Our webcam has only a spring clip, made for the edge of a screen, so the robot needs something for it to grip. The clip is 46 mm wide, holds an edge 22 mm thick and hangs 23.5 mm down in front. A cable tie round the clip and what it grips, 20 mm above the base, keeps the clip from springing off. The part stands on an 8 mm thick plastic base with two holes for 3.5 mm tapping screws from below, 36 mm apart, on a line 5 mm in front of the middle of the clip's grip. A branch may push the camera backward with 50 N, 54 mm above the base. Two are wanted each year.

Only the clip and the push shape this part, and a plain block meets both: 54 x 22 x 24 mm, printed in PETG at 40% infill, standing on the face with the screw holes. It is 8 mm wider than the clip, and as thick and as high as the clip needs.

A backward push of 50 N at 54 mm tips the block over its rear edge. The screws stand 16 mm in front of that edge, so each holds 50 x 54 / 16 / 2 = 84 N; on the block's centre line it would be 123 N. A 16 mm screw reaches 8 mm into the block after passing the base. About 3 mm of that is its point, and the 5 mm of full thread gives 84 / (3.14 x 3.5 x 5) = 1.5 MPa round the thread, which is little for PETG. The 2.7 mm pilot holes are 14 mm deep, so the screws never reach the bottom.

The part in build123d (millimetres):

```python
"""Camera post."""

from build123d import *

DOWN = (Align.CENTER, Align.CENTER, Align.MAX)
CUT = Mode.SUBTRACT
ABOVE = (0, 0, 1)
BELOW = (0, 0, -1)
PILOT = {2.9: 2.3, 3.5: 2.7, 4.2: 3.3}  # for tapping screws in plastics
CAMERA_POST, CAMERA_POST_SCREWS = (54, 22, 24), [(18, -5), (-18, -5)]


def facing(point, way=ABOVE, across=None):
    """A place whose z points along way."""
    return Location(Plane(point, x_dir=across, z_dir=way))


def bore(d, depth, *places):
    """Blind holes that go down from each place."""
    with Locations(*places):
        Cylinder(d / 2, depth, align=DOWN, mode=CUT)


def plate(size, radius, z=0, at=(0, 0)):
    with BuildSketch(Plane.XY.offset(z)) as outline:
        with Locations(at):
            RectangleRounded(size[0], size[1], radius)
    return outline.sketch


with BuildPart() as post:
    extrude(plate(CAMERA_POST, 1), CAMERA_POST[2])
    bore(PILOT[3.5], 14, *[facing((x, y, 0), BELOW) for x, y in CAMERA_POST_SCREWS])

result = post.part
```
